At the end of each feed stroke, an edge near the root of a boring bar has to break the mouth of an 82.6 mm bore, by at least 1 mm a side and at 30 degrees to the axis. Design the holder for that edge, a TCMT 16T308 insert.

It lies in a pocket whose floor is 23.8 mm from the axis, so the bore's wall is 17.5 mm above the floor. Measure from the holder's rear end, toward the bar's tip. The pocket's rear wall is at -8 mm, and its front leaves room to 86 mm. Its side walls lie 12 mm behind and 21 mm ahead of the rake plane, which runs through the bar's axis; the wall behind takes the cutting force. The corners between the pocket's walls have a radius of 5.5 mm. The edge must cross the bore's wall at 15.5 mm. An M6 thread lies in the floor at 64 mm, 1 mm behind the rake plane. Whatever lies ahead of the edge enters the bore.

The feed can push rearward with 2,000 N. The edge must be adjustable by 0.5 mm outward and along the bar. Coolant and iron chips; 60 holders a year.

The feed pushes this holder toward the bar's root, so its head points that way and a thrust screw there meets the pocket's rear wall. If the M4 screw takes all 2,000 N, it carries 2,000 / 8.8 = 230 N/mm².

The insert is tilted so that one side edge lies at 30 degrees across the bore's rim. Its corner reaches 2 mm beyond the wall, enough for about 1.5 mm of chamfer. Behind it the head stands 18.5 mm high to back the insert.

Ahead of it, a ramp parallel to the edge drops to a 15 mm body. That body enters the bore with about 1.7 mm to spare at its edges. The top is cut away beside the insert for chips.

The 80 mm length reaches past the M6 clamping screw. A second M4 screw, 40 mm along, presses on the floor to set the edge outward. H13 is milled, tapped and hardened, and the seat's 7 degree walls are spark eroded.

The model, in CadQuery:

```python
"""Chamfer cartridge. Its head points to the rear, and the insert's side edge lies across the bore's rim at 30 degrees."""

from math import cos, radians, sin, sqrt, tan
import cadquery as cq

CORE = {3: 2.5, 4: 3.3, 6: 5, 8: 6.8, 10: 8.5, 12: 10.2, 16: 14}
CUT_D = 82.6
CHAMFER_REACH = 2
CHAMFER_BACK = 11
POCKET_FLOOR = 23.8
CART_T, CART_UNDER, CART_OVER, CART_BEVEL, CART_SLOPE = 15, 12, 6, 2.5, 30
MOUNT_Y, MOUNT_HOLE, MOUNT_CBORE, MOUNT_GRIP = -1, 7, 11, 8.5
RADIAL_D = 4
AXIAL_AT = (CART_T / 2, -2)
AXIAL_TAP = (4, 6, 8)
INSERT_IC = 9.525
INSERT_T = 3.97
INSERT_R = 0.8
INSERT_RELIEF = 7
INSERT_LEAD = 0.6
CORNER_RELIEF = 3
INSERT_THREAD = 4
INSERT_PROUD = 0.6  # the seat's walls end so far below the spare cutting edges
SCREW_PULL = 0.1


def tap(at, thread, depth, drilled):
    """A blind tapped hole at the given workplane: the thread, and the core drill below it."""
    core = at.circle(CORE[thread] / 2).extrude(drilled)
    return cq.Workplane(at.plane).circle(thread / 2).extrude(depth).union(core)


INSERT_CORNER = INSERT_R + sqrt(3) * (INSERT_IC / 2 - INSERT_R)
SLOPE = radians(CART_SLOPE)
CHAMFER_SEAT = cq.Plane(
    origin=(CUT_D / 2 + CHAMFER_REACH - POCKET_FLOOR - INSERT_CORNER, 0, CHAMFER_BACK + INSERT_IC / 2),
    xDir=(-cos(SLOPE), 0, -sin(SLOPE)),
    normal=(0, 1, 0),
)
CHAMFER_RAMP = CHAMFER_SEAT.origin.z + (INSERT_IC / 2 - INSERT_LEAD - (CART_T - CHAMFER_SEAT.origin.x) * cos(SLOPE)) / sin(SLOPE)
CHAMFERING = dict(tail=80, high=18.5, ramp=CHAMFER_RAMP, head=(9.5, 35), mount=64, radial=(-5.5, 40), axial=0, seat=CHAMFER_SEAT)
MOUTH_W, MOUTH_R = 3 * INSERT_IC, 2  # ahead of its screw the insert has no walls


def cartridge_body(tail, high, ramp, head, mount, radial, axial, seat):
    """x from the pocket's floor, y from the rake face. The head stands out to carry the insert's corner."""
    brow = ramp * (1 - (high - CART_T) / tan(SLOPE) / abs(ramp))
    body = (
        cq.Workplane("XZ", origin=(0, -CART_UNDER, 0))
        .polyline([(0, 0), (high, 0), (high, brow), (CART_T, ramp), (CART_T, tail), (0, tail)])
        .close()
        .extrude(-(CART_UNDER + CART_OVER))
    )

    bevel_x = CART_T - CART_BEVEL
    bevel = (
        cq.Workplane("XY")
        .polyline([(bevel_x, -CART_UNDER), (high, -CART_UNDER), (high, -CART_UNDER + (high - bevel_x) / tan(SLOPE))])
        .close()
        .extrude(tail)
    )
    clearance = cq.Workplane("XY", origin=(0, -INSERT_PROUD, head[0])).box(
        high, CART_OVER + INSERT_PROUD, head[1] - head[0], centered=False
    )

    pocket = (
        cq.Workplane(seat)
        .polygon(3, 2 * INSERT_IC)
        .workplane(offset=-INSERT_T)
        .polygon(3, 2 * (INSERT_IC - 2 * INSERT_T * tan(radians(INSERT_RELIEF))))
        .loft(ruled=True)
    )
    mouth = (
        cq.Workplane(seat)
        .workplane(offset=CART_OVER)
        .center(-MOUTH_W / 2, 0)
        .rect(MOUTH_W, MOUTH_W)
        .extrude(-CART_OVER - INSERT_T)
        .edges("|Y")
        .fillet(MOUTH_R)
    )
    corner = (
        cq.Workplane(seat)
        .workplane(offset=CART_OVER)
        .center(INSERT_IC - CORNER_RELIEF / 2, 0)
        .circle(CORNER_RELIEF / 2)
        .extrude(-CART_OVER - INSERT_T)
    )
    screw = cq.Workplane(seat).center(SCREW_PULL, 0).circle(INSERT_THREAD / 2).extrude(-CART_UNDER)

    body = body.cut(bevel).cut(clearance).cut(pocket).cut(mouth).cut(corner).cut(screw)

    outside = cq.Workplane("YZ", origin=(CART_T, 0, 0))
    body = (
        body.copyWorkplane(outside)
        .pushPoints([(MOUNT_Y, mount)])
        .cboreHole(MOUNT_HOLE, MOUNT_CBORE, CART_T - MOUNT_GRIP, CART_T)
        .copyWorkplane(outside)
        .pushPoints([radial])
        .hole(RADIAL_D, CART_T)
    )
    return body.cut(tap(cq.Workplane("XY", origin=(*AXIAL_AT, axial)), *AXIAL_TAP))


result = cartridge_body(**CHAMFERING)
```
